- Holds the two half shells of a robot's arm on the steel tube inside, along the rear and lower joint. Used in both arms: 600 a year.
- Datum: where upper arm and forearm tube axes cross; the joint lies in their plane.
- Tube: 30 mm diameter, straight up to 231, where it bends inward to the shoulder, and straight forward, bend radius 60, ending 165 ahead. A bar with the same underside continues it.
- The shells' outer edge at the joint: 47 behind at 332 up; 58 at 286; 54 at 221; 50 at 156; 46 at 91; 27 behind at 22 below; then 39 below at 25 ahead, 32 below at 155 and 26 below at 205. Walls are 3 mm ABS.
- Keep free, for assembly from outside: M8 socket heads, 13 mm across, 22 behind the tube's axis at 269 and 313 up.
- Keep free for good: 3 mm leads crossing 26 behind, at 252 up.
- Load: knocks on the shells only.

The gap between tube and shell is long, curved and flat, so a plate cut to shape fills it in one piece. I rout it from 12 mm ABS, the shells' own material, and each shell gets 6 mm of lap for adhesive.

The outer edge follows the shells' inside. The inner edge follows the tube 15.1 mm from its axis, round the elbow with a 75.1 mm radius. Both edges leave 0.1 mm for glue at their closest. They are flat across, while tube and shells are round: the gap opens to 15.1 - √(15² - 6²) = 1.35 mm on the tube, at the web's faces, and to 1 mm or a little more at the shells' joint. So it takes a methacrylate adhesive that fills 2 mm, not a thin one. Forward, the web runs a little past the tube's end, under the bar.

At the shoulder it must give way. From 242 mm up, the inner edge steps back to 30 mm behind the axis. The screw heads reach 22 + 6.5 = 28.5 mm and the leads 27.5 mm, so a straight driver gets in and the leads cross freely.

Nothing in it is handed, so one shape serves left and right. It stays unpainted for bonding.

The model, in build123d:

```python
"""Rear arm web. x runs to the robot's rear and y up from the floor; the brief's datum lies at x = 25, y = 914, and z = 0 is the joint's plane."""

import functools
import math
from bisect import bisect
from itertools import accumulate
from build123d import *

BOND, SEAM = 0.1, 0.18                             # glue lines: of fitted pieces, and between sawn rims
SEAM_X = 18                    # the robot's body parts on this plane; the arm does not use it
ARM_Y = 193                    # inner and outer arm halves part on this plane
WALL = 3
LIMB_STRIP_T = 12
WEB_ROWS, WEB_RELIEF = (111, 8, 84), (30, 1156, 6)       # the arm's webs, from shoulder to wrist; half width, floor and corner of the way for driver and leads
FINGERTIP = 0.85               # share of the wall at the hand's blunt end
DRAFT, RISER = 1.5, 5          # the forming tools reach RISER under the parting
SKIRT = ((0, 299, -253, 262, 3.0, 2.6), (200, 276, -234, 243, 3.0, 2.6), (400, 238, -198, 217, 3.0, 2.5), (525, 211, -163, 198, 2.9, 2.5),
         (650, 182, -121, 175, 2.7, 2.4), (800, 142, -80, 136, 2.5, 2.3), (870, 118, -62, 114, 2.3, 2.3), (918, 104, -51, 104, 2.3, 2.3),
         (980, 104, -51, 104, 2.3, 2.3))       # SKIRT, BELT, TORSO and HEAD are the robot's body; this web uses ARM alone
BELT = ((905, 111, -58, 111, 2.3, 2.3), (940, 111, -58, 111, 2.3, 2.3), (962, 111, -58, 111, 2.3, 2.3), (973, 108, -55, 108, 2.3, 2.3),
        (986, 98, -45, 98, 2.3, 2.3))
TORSO = ((948, 102, -47, 103, 2.3, 2.3), (985, 108, -65, 107, 2.4, 2.4), (1025, 124, -96, 111, 2.6, 2.8), (1075, 145, -126, 113, 2.8, 3.2),
         (1130, 158, -142, 115, 2.8, 3.8), (1190, 160, -129, 117, 2.7, 4.0), (1240, 160, -92, 112, 2.7, 3.8), (1268, 158, -64, 99, 2.7, 3.4),
         (1282, 146, -51, 88, 2.6, 2.8), (1288, 112, -46, 82, 2.3, 2.3), (1296, 78, -41, 77, 2.1, 2.1), (1308, 60, -38, 74, 2.1, 2.1),
         (1320, 56, -37, 73, 2.15, 2.15), (1370, 56, -37, 73, 2.15, 2.15))
HEAD = ((1310, 56, -37, 73, 2.15, 2.15), (1350, 56, -37, 73, 2.15, 2.15), (1363, 60, -45, 75, 2.15, 2.15), (1380, 81, -70, 86, 2.3, 2.1),
        (1410, 107, -99, 114, 2.5, 2), (1460, 129, -129, 145, 2.65, 2), (1520, 137, -138, 160, 2.65, 2), (1580, 128, -125, 154, 2.6, 2),
        (1625, 102, -91, 124, 2.3, 2), (1654, 63, -49, 84, 2, 2), (1666, 32, -14, 50, 2, 2), (1669, 12, 9, 27, 2, 2))
ARM = ((11, 1274, 35, 1274, 8, 2, 48, 4), (-7, 1267, 53, 1267, 21, 2, 51, 4), (-26, 1246, 72, 1246, 36, 2.1, 54, 4), (-37, 1200, 83, 1200, 45, 2.2, 55, 4),
       (-31, 1135, 79, 1135, 45, 2.2, 48, 3.5), (-22, 1070, 75, 1070, 44, 2.2, 38, 2.6), (-17, 1010, 71, 1005, 43, 2.2, 37, 2.2),
       (-18, 977, 67, 945, 42, 2.2, 37, 2.2), (-25, 962, 52, 892, 41, 2.2, 37, 2.2), (-40, 953, 0, 875, 40, 2.2, 36, 2.2),
       (-75, 947, -70, 876, 37, 2.2, 35, 2.2), (-130, 942, -130, 882, 33, 2.2, 33, 2.2), (-180, 941, -180, 888, 31, 2.3, 31, 2.3),
       (-235, 942, -235, 891, 36, 2.5, 36, 2.5), (-280, 942, -280, 894, 36, 2.5, 36, 2.5), (-308, 937, -308, 903, 27, 2.3, 27, 2.3),
       (-323, 929, -323, 913, 10, 2, 10, 2))
SECTIONS = {SKIRT: 40, BELT: 9, TORSO: 64, HEAD: 64, ARM: 56}
UPPER_X = 25
ARM_TUBE_D = 30
ARM_BEND = 60
FOREARM_Z = 914


def fair(rows, count):
    """So many rows at even steps on a smooth curve through the given ones."""
    steps = [math.dist(a[:5], b[:5]) for a, b in zip(rows, rows[1:])]
    rates = [[(v - u) / h for u, v in zip(a, b)] for a, b, h in zip(rows, rows[1:], steps)]
    slopes = [rates[0], *([(p * k + q * h) / (h + k) if p and q else 0 for p, q in zip(a, b)] for a, b, h, k in zip(rates, rates[1:], steps, steps[1:])), rates[-1]]
    run, out = [0, *accumulate(steps)], []
    for i in range(count):
        s = run[-1] * i / (count - 1)
        k = min(bisect(run, s), len(steps)) - 1
        t, h = (s - run[k]) / steps[k], steps[k]
        out.append([(1 + 2 * t) * (1 - t) ** 2 * a + t * (1 - t) ** 2 * h * p + t * t * (3 - 2 * t) * b + t * t * (t - 1) * h * q
                    for a, b, p, q in zip(rows[k], rows[k + 1], slopes[k], slopes[k + 1])])
    return out


def arch(ax, ay, bx, by, high, full, count=16, fine=240):
    """Evenly spaced points of a drafted arch from a to b, high over the parting plane."""
    half, high = math.hypot(ax - bx, ay - by) / 2, high + RISER
    lean = min(math.tan(math.radians(DRAFT)) * high / half, 0.3)
    curve = []
    for k in range(fine + 1):
        across, rise = math.cos(k * math.pi / fine), math.sin(k * math.pi / fine) ** (2 / full) if 0 < k < fine else 0
        curve.append((math.copysign(abs(across) ** (2 / full), across) * (1 - lean * rise), high * rise))
    run = [0, *accumulate(math.hypot((b[0] - a[0]) * half, b[1] - a[1]) for a, b in zip(curve, curve[1:]))]
    points = []
    for k in range(count + 1):
        i = min(bisect(run, s := run[-1] * k / count), fine) - 1
        u, z = (a + (b - a) * (s - run[i]) / (run[i + 1] - run[i]) for a, b in zip(curve[i], curve[i + 1]))
        points.append(Vector((ax + bx + u * (ax - bx)) / 2, (ay + by + u * (ay - by)) / 2, z - RISER))
    return points


def arches(rows, half):
    """The arches of one half of a body: "front" or "rear", or an arm's "outer" or "inner" with the sign of its y."""
    if rows is ARM:
        which, sign = half
        rows = [(r[0], sign * r[1], r[2], sign * r[3], *(r[4:6] if which == "outer" else r[6:8])) for r in fair(rows, SECTIONS[rows])]
    else:
        rows = [(z, w, z, -w, *((SEAM_X - front, n) if half == "front" else (rear - SEAM_X, m))) for z, w, front, rear, n, m in fair(rows, SECTIONS[rows])]
    return [arch(*row) for row in rows]


@functools.cache
def hull(rows, half, inset=0):
    """Half a body, lofted over its parting plane z = 0. With inset: the room inside a wall so thick, which is also the forming tool."""
    net, wires = arches(rows, half), []
    for i, line in enumerate(net):
        before, after, last = net[max(i - 1, 0)], net[min(i + 1, len(net) - 1)], len(line) - 1
        normals = [(after[j] - before[j]).cross(line[min(j + 1, last)] - line[max(j - 1, 0)]) for j in range(last + 1)]
        normals = [Vector(n.X, n.Y, n.Z * (0 < j < last)).normalized() for j, n in enumerate(normals)]
        outward = math.copysign(1, normals[0].dot(line[0] - line[-1]) + normals[last // 2].Z)
        line = [p - n * (outward * inset) for p, n in zip(line, normals)]
        if i in (0, len(net) - 1):          # flat ends
            corner, square = net[i][0], (net[i][-1] - net[i][0]).cross(Vector(0, 0, 1)).normalized()
            inward = square * math.copysign(1, square.dot(before[0] + after[0] - corner * 2))
            wall = inset * (FINGERTIP if rows is ARM and i else 1)
            line = [p + inward * (wall - (p - corner).dot(inward)) for p in line]
        wires.append(Wire([Edge.make_spline(line, parameters=list(range(last + 1))), Edge.make_line(line[-1], line[0])]))
    return Solid.make_loft(wires).split(Plane.XY.offset(1 - RISER if inset else SEAM / 2))


def arm_plane(side, which):
    return Plane((0, side * ARM_Y, 0), x_dir=(1, 0, 0), z_dir=(0, side if which == "outer" else -side, 0))


def arm_half(side, which):
    return which, round(arm_plane(side, which).y_dir.Z)


def seam_points(rooms, rays, thick):
    """Where rays (start, way) in the parting plane meet the edge of a strip so thick. rooms: the plane and the inside of each half."""
    def reach(plane, room, start, way):
        origin = plane.to_local_coords(start + plane.z_dir * (thick / 2))
        ray = Axis(origin, plane.to_local_coords(plane.origin + way))
        return min(far for point, _ in room.find_intersection_points(ray) if (far := (point - origin).dot(ray.direction)) > 0)

    rays = [(Vector(start), Vector(way).normalized()) for start, way in rays]
    return [start + way * (min(reach(*room, start, way) for room in rooms) - BOND) for start, way in rays]


def arcs(points):
    for k in range(0, len(points) - 1, 2):
        ThreePointArc(*points[k:k + 3])


edge = 1

rooms = [(arm_plane(1, which), hull(ARM, arm_half(1, which), WALL)) for which in ("outer", "inner")]
count, first, last = WEB_ROWS
rows = fair(ARM, count)[first:last + 1]
rays = [(((ax + bx) / 2, ARM_Y, (az + bz) / 2), (edge * (bx - ax), 0, edge * (bz - az))) for ax, az, bx, bz, *_ in rows]
outer, off = [(p.X, p.Z) for p in seam_points(rooms, rays, LIMB_STRIP_T)], edge * (ARM_TUBE_D / 2 + BOND)
relief, floor, corner = WEB_RELIEF
top, elbow, wrist = (UPPER_X + off, floor), (UPPER_X + off, FOREARM_Z - off), (outer[-1][0], FOREARM_Z - off)
nook, crown = ((UPPER_X + edge * relief, z) for z in (floor, outer[0][1]))
with BuildPart() as web:
    with BuildSketch():
        with BuildLine():
            arcs(outer)
            Line(outer[-1], wrist)
            FilletPolyline(wrist, elbow, top, radius=ARM_BEND + off)
            FilletPolyline(top, nook, crown, radius=corner)
            Line(crown, outer[0])
        make_face()
    extrude(amount=LIMB_STRIP_T / 2, both=True)

result = web.part
```
